In a flooded outrunner, one piece closes the aft end of the magnet ring and joins it to shaft and propeller. Datum: its aft face, distances forward.

- Steel ring: 26.3 mm bore, coated end at 1 mm, 28.8 mm across its coat.
- Fourteen arc magnets, 4.4 mm wide and 1.5 mm thick, outer radius 13.1 mm, alternate poles, starting at 8.5 mm. They need even pitch while they are bonded.
- Shaft: 3.02 mm seat. A 12 mm thrust washer lies against this piece at 4 mm.
- Stator, fixed: 22.4 mm across, from 6 mm forward.
- Propeller on the aft face, all at 8 mm radius: 2.9 mm screw holes at 0° and 180° through 2 mm of plastic, 2.7 mm pegs at 60° and 240°, 3 mm water ports at 120° and 300°.
- Load: 40 N both ways, 0.64 N m, up to 7,200 rpm, in sea water.

We build 5,000 a year.

Teeth between the magnets can set their pitch, but in steel they would short the flux from pole to pole. So the disc is aluminium 6061-T6, turned from bar and anodised.

Its crown has a 24 mm bore, 0.8 mm clear of the stator all round. Fourteen slots, 4.5 mm wide and 2 mm deep, are milled into the crown's end. Each takes the end of one magnet and stops it at 8.5 mm.

A knurled spigot is 0.04 mm larger than the ring's bore. The peak torque puts 0.64/0.01315 = 49 N round it. A rim 1 mm thick covers the ring's end.

The web is 4 mm thick, so M2.5 × 6 mm screws through 2 mm of propeller fill its threads. Four 3 mm holes take the two pegs and pass the cooling water. The 3 mm bore presses on the shaft. Spigot, crown and bore are turned in one chucking, which keeps the magnets true to the shaft.

The model, in FreeCAD:

```python
"""Rotor disc. z runs aft along the shaft, and the aft face lies at z = 28."""

import math
import FreeCAD as App
import Part
from FreeCAD import Vector

LEAD_IN, EDGE = 0.4, 0.3
PROP_SCREW_D = 2.5
STATOR_R = 11
STACK_TOP = 19.5
COIL_END = 1.8
RESIN_COVER = 0.7
RESIN_TOP = STACK_TOP + COIL_END + RESIN_COVER
BOND = 0.05
TUBE_TOP = RESIN_TOP + 0.2
BUSH_FLANGE = 1
WASHER_THICK = 0.8
MAGNETS, MAGNET_WIDE, MAGNET_THICK, MAGNET_PLAY, AIR_GAP = 14, 4.4, 1.5, 0.1, 0.6
MAGNET_R = STATOR_R + AIR_GAP + MAGNET_THICK
ROTOR_BORE_R = MAGNET_R + BOND
ROTOR_WALL = 1
ROTOR_COAT = 0.25
ROTOR_TIGHT = 0.04
ROTOR_R = ROTOR_BORE_R + ROTOR_WALL
WASHER_Z = TUBE_TOP + BUSH_FLANGE
DISC_LOW, DISC_TOP, DISC_RIM, DISC_R = WASHER_Z + WASHER_THICK, 28, 1, ROTOR_R + ROTOR_COAT
CROWN_R, CROWN_TEETH = 12, 2  # the disc's crown: its bore, and how far its teeth reach between the magnets
CROWN_LOW = STACK_TOP - CROWN_TEETH
DISC_HOLES_R, FLUSH_D = 8, 3
SEAT_D = 3


def polar(radius, angle):
    return radius * math.cos(math.radians(angle)), radius * math.sin(math.radians(angle))


PROP_HOLES = [polar(DISC_HOLES_R, angle) for angle in (0, 180)]
PEG_HOLES = [polar(DISC_HOLES_R, angle) for angle in (60, 240)]
FLUSH_HOLES = [polar(DISC_HOLES_R, angle) for angle in (120, 300)]


def disc_outline():
    """The outside of the rotor disc, from the tips of its teeth up to its outer face."""
    spigot_r, rim = ROTOR_BORE_R + ROTOR_TIGHT / 2, DISC_TOP - DISC_RIM  # its knurl is drawn plain
    return [(MAGNET_R - EDGE, CROWN_LOW), (MAGNET_R, CROWN_LOW + EDGE), (MAGNET_R, DISC_LOW - LEAD_IN), (spigot_r, DISC_LOW),
            (spigot_r, rim), (DISC_R, rim), (DISC_R, DISC_TOP - EDGE), (DISC_R - EDGE, DISC_TOP)]


bore_r = SEAT_D / 2
round_r = 0.2  # in the corner between the crown and the disc
round_x, round_z = CROWN_R - round_r, DISC_LOW - round_r
mid_x, mid_z = polar(round_r, 45)

points = [(CROWN_R, round_z), (CROWN_R, CROWN_LOW), *disc_outline(),
          (bore_r, DISC_TOP), (bore_r, DISC_LOW), (round_x, DISC_LOW)]
outline = Part.makePolygon([Vector(x, 0, z) for x, z in points])
corner = Part.Arc(Vector(round_x, 0, DISC_LOW),
                  Vector(round_x + mid_x, 0, round_z + mid_z),
                  Vector(CROWN_R, 0, round_z)).toShape()
section = Part.Face(Part.Wire(outline.Edges + [corner]))
disc = section.revolve(Vector(0, 0, 0), Vector(0, 0, 1), 360)

# A slot for the end of each magnet sets its pitch and its depth
slot_wide = MAGNET_WIDE + MAGNET_PLAY
slot = Part.makeBox(2 * MAGNET_THICK, slot_wide, CROWN_TEETH,
                    Vector(MAGNET_R - MAGNET_THICK, -slot_wide / 2, CROWN_LOW))
disc = disc.cut([slot.rotated(Vector(0, 0, 0), Vector(0, 0, 1), i * 360 / MAGNETS) for i in range(MAGNETS)])

holes = [Part.makeCylinder(PROP_SCREW_D / 2, DISC_TOP - DISC_LOW, Vector(x, y, DISC_LOW)) for x, y in PROP_HOLES]
holes += [Part.makeCylinder(FLUSH_D / 2, DISC_TOP - DISC_LOW, Vector(x, y, DISC_LOW)) for x, y in PEG_HOLES + FLUSH_HOLES]
disc = disc.cut(holes)

result = disc.removeSplitter()
Part.show(result)
```
